In the small gearbox of a walking toy, this compound gear takes the drive from a 10-tooth acetal pinion and passes it to a 36-tooth acetal wheel. Module is 0.5, pressure angle 20 degrees; pinions are shifted by +0.35 and wheels by −0.35. It turns on a fixed 2 mm steel pin, 10.5 from the driving axis and 11.75 from the driven one, and the ratios are 32/10 and 36/11. Measured from the gearbox's middle, where its mirrored twin runs on the same pin, the driving pinion spans 3.8 to 6.8 and the driven wheel 0.2 to 3.7. A neighbouring wheel sweeps across at 6.8, and the case's thrust face lies there too. It carries 0.07 N m at stall, 30% of that for long, at up to 320 rpm, greased. 200,000 a year.

Both neighbours are acetal, so I mould this gear in nylon, PA6: unlike plastics wear better on each other. The 32-tooth wheel lies at 4 to 6.5, and the 11-tooth pinion fills 0.2 to 4, so it meets the driven wheel over its full 3.5.

That pinion decides the strength. At stall, 0.0714 N m on a 2.75 pitch radius is 26 N, and 26 / (3.5 × 0.5 × 0.3) is about 50 MPa. Nylon takes that briefly; the lasting load gives 15.

The bore is 2.1 on the 2 mm pin. A small hub reaches to 0.1 from the middle as a spacer against the twin, and a 4 mm thrust face stands 0.2 above the wheel, 0.1 short of the case.

Another wheel passes only 0.3 above this one, so a gate stub on the face would scrape. Three pin gates therefore sit in pockets 0.5 deep, evenly spaced at a radius of 3.2, which fills the teeth evenly.

The model, in CadQuery:

```python
"""Third gear."""

import math
import cadquery as cq

DRAFT = 1
BOSS_DRAFT = 0.6
SEAM = 0.1
MODULE, PRESSURE, SHIFT, BACKLASH = 0.5, 20, 0.35, 0.1
STAGES = [(10, 34), (10, 36), (10, 32), (11, 36)]  # pinion and wheel
FACES = [(10.5, 12.3), (6.8, 8.8), (4, 6.5), (0.2, 3.7)]  # each wheel's faces, from the middle
PIN_BORE = 2.1
HUB_D = 4
GATES, GATE_R, GATE_SINK, GATE_POCKET_D = 3, 3.2, 0.5, 2  # the gears' pin gates lie in pockets, so that their stubs touch nothing
PLAY = 0.2


def polar(r, angle):
    return r * math.cos(math.radians(angle)), r * math.sin(math.radians(angle))


def slope(angle):
    return math.tan(math.radians(angle))


def turned(at, d, a, b, draft):
    """A round post or hole, d across at level a, narrowing by the draft on its way to level b."""
    height = abs(b - a)
    return cq.Solid.makeCone(
        d / 2, d / 2 - height * slope(draft), height,
        cq.Vector(*at, a), cq.Vector(0, 0, math.copysign(1, b - a)),
    )


def lead_in(at, d, level, into):
    """The 0.3 chamfer at the mouth of a hole that runs in the direction into (1 or -1)."""
    return turned(at, d + 0.6, level, level + 0.35 * into, 45)


def teeth(count, shift, level):
    """An involute gear's outline, with a tooth on the x axis."""
    pitch, angle = MODULE * count / 2, math.radians(PRESSURE)
    base, root, tip = pitch * math.cos(angle), pitch - MODULE * (1.25 - shift), pitch + MODULE * (1 + shift - 0.05)
    involute = lambda a: math.tan(a) - a
    thick = (MODULE * (math.pi / 2 + 2 * shift * math.tan(angle)) - BACKLASH / 2) / (2 * pitch) + involute(angle)
    half = lambda r: math.degrees(thick - involute(math.acos(min(base / r, 1))))
    middle = (base + tip) / 2
    outline = cq.Workplane("XY", origin=(0, 0, level)).moveTo(*polar(root, -half(base)))
    for centre in (360 * k / count for k in range(count)):
        outline = (
            outline.lineTo(*polar(base, centre - half(base)))
            .threePointArc(polar(middle, centre - half(middle)), polar(tip, centre - half(tip)))
            .lineTo(*polar(tip, centre + half(tip)))
            .threePointArc(polar(middle, centre + half(middle)), polar(base, centre + half(base)))
            .lineTo(*polar(root, centre + half(base)))
            .lineTo(*polar(root, centre + 360 / count - half(base)))
        )
    return outline.close()


# Wheel k with the next stage's pinion; z is the distance from the gearbox's middle.
k = 2
(low, high), pinion_low = FACES[k], max(FACES[k + 1][0] - PLAY, FACES[3][0])

gear = (
    teeth(STAGES[k][1], -SHIFT, low).extrude(high - low)
    .union(teeth(STAGES[k + 1][0], SHIFT, pinion_low).extrude(low - pinion_low))
    .union(cq.Workplane(obj=turned((0, 0), HUB_D, pinion_low + 0.1, SEAM, BOSS_DRAFT)))
)

# thrust face
gear = gear.union(cq.Workplane("XY", origin=(0, 0, high)).circle(HUB_D / 2).extrude(2 * SEAM))

gear = (
    gear.cut(cq.Workplane("XY", origin=(0, 0, -1)).circle(PIN_BORE / 2).extrude(high + 2))
    .cut(cq.Workplane(obj=lead_in((0, 0), PIN_BORE, SEAM, 1)))
    .cut(cq.Workplane(obj=turned((0, 0), PIN_BORE + PLAY, SEAM, pinion_low + 0.3, BOSS_DRAFT)))  # the hub is only a spacer
)

for n in range(GATES):
    pocket = turned(polar(GATE_R, 360 * n / GATES), GATE_POCKET_D, high, high - GATE_SINK, DRAFT)
    gear = gear.cut(cq.Workplane(obj=pocket))

result = gear
```
